A vial rack is a hollow quarter ring with water inside at 5 to 60 °C and up to 0.5 bar. This part closes it from below. Each tray has four racks, so 12,000 are needed a year.

Datum: the tray's axis and the plane of the joint; angles from the rack's middle; mm.
- The polypropylene upper half ends in the joint plane with a border 2 wide, between radii 60.5 and 143.5 and 2.5 inside the ±45° planes.
- It also has 25 ribs, 11 long radially and 1.8 wide, at radii 76 to 134 in steps of 14.5, on rows at 0, ±18 and ±36°.
- Two ducts at ±27°, radius 136 to 140, 7.8 wide, with walls 1.4 thick, must stay sealed from the chamber at the joint. Each opens into it only through a port 16.5 above.
- The rack stands on a deck 4 below the joint. Kerbs on the deck, 1.2 high, reach out to radius 61.7.
- The joint is permanent and watertight.

Only the same plastic welds reliably to the upper half, so the floor is moulded polypropylene, joined on a hot plate.

The plate is 3 mm thick, with lands 1 mm high that meet the border, the ribs and the ducts' walls. If only the border held it, it would span 78 mm, and 0.5 bar would bend it to 0.05 × 78² / (2 × 3²) = 17 MPa, too much for warm polypropylene over years. Welded to the ribs, its widest span is 40 mm between the outer wells, and the stress falls to about 4.4 MPa.

On the chamber's side the lands stand out 0.2 to 0.3 mm beyond the walls they meet, so a small misalignment costs little weld width. The lands are moulded 0.5 mm too high, and that stock melts into the joint. The lower inner edge is chamfered 2.7 mm to clear the deck's kerbs.

The model, in CadQuery:

```python
"""Rack floor, drawn as welded, with its flash. It is moulded without the flash, and with its lands MELT higher.

The lands are a little wider than the walls of the upper half. z = 0 lies 60 below the joint plane; x runs along the rack's middle.
"""

import math
import cadquery as cq

DECK_Z = 56
RACK_IN = 60.5
RACK_OUT = 143.5
RACK_GAP = 2.5
RACK_WALL = 2
RACK_FLOOR = 3
WELD_Z, MELT, FLASH = 60, 0.5, 0.6  # hot-plate weld: each half is moulded MELT proud of this plane, and melts down to it
ROWS, ROW_ANGLE, WELL_R, WELL_PITCH, WELLS = 5, 18, 76, 14.5, 5
WELL_RIB = (11, 1.8)
BARB_ANGLE = 27
BARB_SOCKET = 3.5
RISER = (136, 3.9)
RISER_WALL = 1.4


def lean(height, draft):
    return abs(height) * math.tan(math.radians(draft))


def prism(points, z0, z1, draft=1):
    """An outline extruded from z0 to z1, narrowing by the draft."""
    return cq.Workplane("XY", origin=(0, 0, z0)).polyline(points).close().extrude(z1 - z0, taper=draft)


def pad(x0, x1, y0, y1, z0, z1, draft=1):
    return prism([(x0, y0), (x1, y0), (x1, y1), (x0, y1)], z0, z1, draft)


def spun(points):
    """An outline in r, z turned about z."""
    return cq.Workplane("XZ").polyline(points).close().revolve(360, (0, 0, 0), (0, 1, 0))


def quadrant(inset, z0, z1):
    """A rack's outline from z0 to z1, narrowing by 1 degree."""
    tip, inner, outer, draft = (RACK_GAP + inset) * math.sqrt(2), RACK_IN + inset, RACK_OUT - inset, lean(z1 - z0, 1)
    ring = spun([(inner, z0), (outer, z0), (outer - draft, z1), (inner + draft, z1)]).rotate((0, 0, 0), (0, 0, 1), 180)
    return ring.intersect(prism([(tip, 0), (tip + 160, -160), (tip + 160, 160)], z0, z1))


def turn(angle):
    return cq.Location((0, 0, 0), (0, 0, 1), angle)


def barb_places():
    return [turn(a) for a in (-BARB_ANGLE, BARB_ANGLE)]


def well_rows():
    return [turn(ROW_ANGLE * (k - ROWS // 2)) for k in range(ROWS)]


def well_places():
    return [row * cq.Location((WELL_R + k * WELL_PITCH, 0, 0)) for row in well_rows() for k in range(WELLS)]


def placed(body, places):
    """Copies of a body at the places"""
    return cq.Workplane("XY").newObject([body.val().moved(place) for place in places])


def well_rib(grow, z0, z1):
    x, y = [size / 2 + grow for size in WELL_RIB]
    return pad(-x, x, -y, y, z0, z1)


def riser(grow, z0, z1):
    """A duct's hollow, or the duct with its wall"""
    x0, x1, y = RISER[0] - grow, RACK_OUT - (1.2 if grow else BARB_SOCKET), RISER[1] + grow
    if grow:  # the wall widens towards z1, so it is drawn from there
        wide = lean(z1 - z0, 0.6)
        return pad(x0 - wide, x1 + wide, -y - wide, y + wide, z1, z0, 0.6)
    return pad(x0, x1, -y, y, z0, z1, 0.6)


def weld_flash(half):
    """The flash that the stock on the lands of the lower half of a rack becomes"""
    flash = []
    for land in half.faces(">Z").vals():
        outer = land.outerWire().offset2D(FLASH)[0]
        inner = [wire.offset2D(-FLASH)[0] for wire in land.innerWires()]
        spread = cq.Face.makeFromWires(outer, inner)
        height = MELT * land.Area() / (spread.Area() - land.Area())
        flash.append(cq.Solid.extrudeLinear(outer, inner, cq.Vector(0, 0, -height)))
    return cq.Workplane("XY").newObject(flash)


top = DECK_Z + RACK_FLOOR
floor = (
    quadrant(0, WELD_Z, DECK_Z)
    .cut(quadrant(RACK_WALL + 0.3, WELD_Z, top))
    .cut(spun([(0, DECK_Z), (RACK_IN + 2.7, DECK_Z), (RACK_IN - 0.3, top), (0, top)]))  # the chamfer clears the deck's kerbs
    .union(placed(well_rib(0.2, top, WELD_Z), well_places()))
    .union(placed(riser(RISER_WALL + 0.2, top, WELD_Z), barb_places()))
    .cut(placed(riser(0, top, WELD_Z), barb_places()))
)

result = floor.union(weld_flash(floor))
```
